Each side frame of our survey boat needs a crossbar under the battery box. Two a boat, 24 a year.

The bar joins two parallel rails of 25 x 25 x 3 mm 6061 tube, whose facing sides are 226 mm apart. It must lie flush with them above and below: the box's tray lies on top, and an inflatable hull sits 1 mm underneath.

Measured from midway between the rails, outboard positive, two M6 screws come down from the box at -25 and +85 mm. Nobody can reach a nut from below once the boat is together. The box weighs 27 kg and this bar carries a third of it; allow 3 g for slamming, so 270 N. The bar gets wet and stays outdoors.

The rails settle the section: the same 25 x 25 x 3 tube in 6061-T6 lies flush on both faces and welds to them without a filler piece. I saw it square to 226 mm.

The screws need threads that can be set from above. A 3 mm wall holds only three turns of M6, so I drill the top wall 9 mm for blind rivet nuts at -25 and +85. Each hole is countersunk to 11 mm, so the nut's head doesn't lift the tray.

With all 270 N at mid-span the moment is 270 x 226 / 4 = 15 N m. Even at a countersunk hole, where the section modulus falls to about 1,250 mm³, that is 12 MPa.

Welding closes both ends. A 3 mm hole in the middle of the bottom wall lets air and water out.

The part in CadQuery (millimetres):

```python
"""Rung."""

import cadquery as cq

TUBE, TUBE_WALL, TUBE_R = 25, 3, 2
HULL_X = 525
SIDE_W = 276
RUNG_L = SIDE_W - 2 * TUBE
NUT_MIDDLE_X = 500
NUT_OUTER_X = 610
RIVET_HOLE = 9
RIVET_SINK = 11
VENT_D = 3  # lets air and water out of a tube that is welded shut


def box_tube(length, w=TUBE, h=TUBE, wall=TUBE_WALL):
    """Aluminium tube along x."""
    bore = cq.Workplane("XY").box(length, w - 2 * wall, h - 2 * wall)
    return cq.Workplane("XY").box(length, w, h).edges("|X").fillet(TUBE_R).cut(bore)


RUNG_NUTS = [x - HULL_X for x in (NUT_MIDDLE_X, NUT_OUTER_X)]

vent = cq.Workplane("XY").circle(VENT_D / 2).extrude(-TUBE)

result = (
    box_tube(RUNG_L)
    .cut(vent)
    .copyWorkplane(cq.Workplane("XY", origin=(0, 0, TUBE / 2)))
    .pushPoints([(x, 0) for x in RUNG_NUTS])
    .cskHole(RIVET_HOLE, RIVET_SINK, 90, depth=2 * TUBE_WALL)
)
```
